One sheet of the stator core of a 2.5 kW servo motor; the stack is 90 mm long.

- Outside: an aluminium housing bored to 90.00 mm, heated to take the stack, which must grip when cold.
- Inside: a ten-pole magnet rotor of 50.0 mm diameter.
- Winding: twelve coils, each round its own tooth, 56 turns of 0.75 mm wire, laid from the bore by a flat needle that needs a 2 mm lane.
- End insulators locate by 1.8 mm pegs at 39.6 mm radius, one behind each tooth.
- A 4 mm pin through the housing stops the stack turning when hot. Its inner end lies behind a tooth, on that tooth's middle line at about 43 mm radius; its axis stands at 15° to that line.
- Peak torque on the stack 26.5 N m; 250 Hz at 3000 rpm.
- 1.8 million a year.

At 1.8 million sheets a year, a progressive die is the only sensible tool. M400-50A at 0.5 mm makes 180 sheets for 90 mm. Thinner steel would lose less at 250 Hz, but needs more strokes and costs more.

The outside is 90.08 mm, for 0.08 mm of shrink. The bore is 51 mm, which leaves a 0.5 mm gap to the rotor. The sheet is a whole ring, since the needle winds from inside. Its slot mouths are 3 mm wide, so the needle passes with room on both sides.

The teeth are 8 mm wide. A tooth's flux splits in two behind it, so the ring needs 4 mm there; it has 4.7 mm at its thinnest, behind the middle of a slot. The 2 mm peg holes and the pin's notch both lie behind teeth, away from that narrow place. The notch is 4.06 mm wide, so the pin enters freely and takes up torque after a slight turn.

CAD program (CadQuery, mm):

```python
"""Stator lamination."""

from math import cos, radians, sin, tan
import cadquery as cq

SLOTS = 12
STATOR_D, STATOR_BORE = 90, 51
SHRINK_FIT = 0.08
SHEET = 0.5
TOOTH_W, TOOTH_TIP_X, TOOTH_NECK_X, SLOT_FLOOR_X, SLOT_MOUTH = 8, 26.4, 27.6, 39, 3
LOCK_D = 4
LOCK_X = 11.5
LOCK_Y = 41.5
PEG_X = 39.6
PEG_HOLE = 2


def slope(degrees):
    return tan(radians(degrees))


def polar(r, angle):
    return r * cos(radians(angle)), r * sin(radians(angle))


def slot_side():
    """One flank of the slot beside the tooth that lies along x, from the tooth's tip to the middle of the slot's floor."""
    half, floor = 180 / SLOTS, SLOT_FLOOR_X
    return [(TOOTH_NECK_X, TOOTH_W / 2), (floor, TOOTH_W / 2), (floor, floor * slope(half))]


def off_slot(x, gap):
    """The y at x of a line that runs gap short of the slot's middle."""
    return x * slope(180 / SLOTS) - gap / cos(radians(180 / SLOTS))


def across_slot(points):
    """The same points on the slot's other flank."""
    c, s = polar(1, 360 / SLOTS)
    return [(x * c + y * s, x * s - y * c) for x, y in reversed(points)]


def slot_cutter():
    flank = [(x, off_slot(x, SLOT_MOUTH / 2)) for x in (STATOR_BORE / 2 - 2, TOOTH_TIP_X)] + slot_side()
    corners = flank + across_slot(flank[:-1])
    near, far = [cq.selectors.NearestToPointSelector((*corners[i], SHEET / 2)) for i in (3, 5)]
    return cq.Workplane("XY").polyline(corners).close().extrude(SHEET).edges(near + far).fillet(0.4)


def lock_notch():
    """The notch for the stator pin, behind a tooth; the sheet lies half a slot turned in the housing."""
    bottom, top = LOCK_Y - 0.3, STATOR_D / 2
    return (
        cq.Workplane("XY")
        .moveTo(LOCK_X, (bottom + top) / 2)
        .rect(LOCK_D + 2 * 0.03, top - bottom)
        .extrude(SHEET)
        .edges("|Z")
        .fillet(0.3)
        .rotate((0, 0, 0), (0, 0, 1), -180 / SLOTS)
    )


slot, notch = slot_cutter(), lock_notch()
lamination = (
    cq.Workplane("XY")
    .circle((STATOR_D + SHRINK_FIT) / 2)
    .circle(STATOR_BORE / 2)
    .polarArray(PEG_X, 0, 360, SLOTS)
    .circle(PEG_HOLE / 2)
    .extrude(SHEET)
)
for i in range(SLOTS):
    lamination = lamination.cut(slot.rotate((0, 0, 0), (0, 0, 1), i * 360 / SLOTS))

result = lamination.cut(notch)
```
